Please design the bearing that closes each end of a contactor's rocking shaft. The shaft is a square steel tube, 20 mm outside and 16 mm inside, with corner radii of 3 mm outside and 1 mm inside.

It turns on a fixed steel pin of 9.7 mm diameter. The pin's collar, 16 mm across, faces the tube 3.75 mm outside its end, and the pin reaches 14 mm inward from that collar. We want 0.25 mm of end play there. The collar stops the bearing from leaving the tube, so it needs only a light hold. Inside the tube, a screw's access hole begins 12.7 mm from the end.

Motion is 10° to and fro, 1,000 times an hour and 2.5 million times in all, under up to 130 N across the pin. The air is dusty and reaches 40 °C. A separate wire earths the shaft, so the bearing need not conduct. Quantity: 4,000 a year.

PA6 slides well on a steel pin, and at 4,000 a year a small injection mould is reasonable. The square body keys itself in the tube, so it turns on the pin and not in the tube.

The flange is 20 mm square and 3.5 mm thick. It fills the space to the collar except for the 0.25 mm of end play.

The body is 16.08 mm square, a light push into 16 mm. Only its first 3 mm are straight; the rest has 1° of draft, which helps it out of the mould and into the tube. At 10 mm deep it stops short of the screw's access hole.

Its corners have a 6 mm radius. They clear the tube's corners and keep the wall there to 3.9 mm, near the 3 mm at the flats, so it shrinks evenly.

The bore is a true 10 mm for 6.5 mm and then widens slightly. On that length 130 N gives 130 / (6.5 x 9.7) = 2.1 MPa.

The part in OpenSCAD (millimetres):

```openscad
// Bearing plug.

$fn = 96;

DRAFT = 1;
PIVOT_D = 10;
SHAFT_A = 20;
SHAFT_WALL = 2;
SHAFT_R = 3;
PLUG_FLANGE = 3.5;
PLUG_SEAT = 3;
PLUG_L = 10;
PLUG_GRIP = 0.08;
BODY_A = SHAFT_A - 2 * SHAFT_WALL + PLUG_GRIP;
BODY_R = 6;
eps = 0.01;

// A moulded square block along z, drafted toward its end.
module pad(width, height, radius, draft = DRAFT) {
    middle = width / 2 - radius;
    hull()
        for (x = [-middle, middle], y = [-middle, middle])
            translate([x, y, 0])
                cylinder(h = height, r1 = radius, r2 = radius - height * tan(draft));
}

// A moulded hole that widens upward.
module cored(diameter, depth) {
    cylinder(h = depth, r1 = diameter / 2, r2 = diameter / 2 + depth * tan(0.6 * DRAFT));
}

difference() {
    union() {
        mirror([0, 0, 1])
            pad(SHAFT_A, PLUG_FLANGE, SHAFT_R);
        pad(BODY_A, PLUG_SEAT, BODY_R, draft = 0);
        translate([0, 0, PLUG_SEAT])
            pad(BODY_A, PLUG_L - PLUG_SEAT, BODY_R);
    }
    translate([0, 0, -PLUG_FLANGE - eps])
        cylinder(h = PLUG_FLANGE + PLUG_L + 2 * eps, d = PIVOT_D);
    translate([0, 0, PLUG_SEAT])
        cored(PIVOT_D, PLUG_L);
}
```
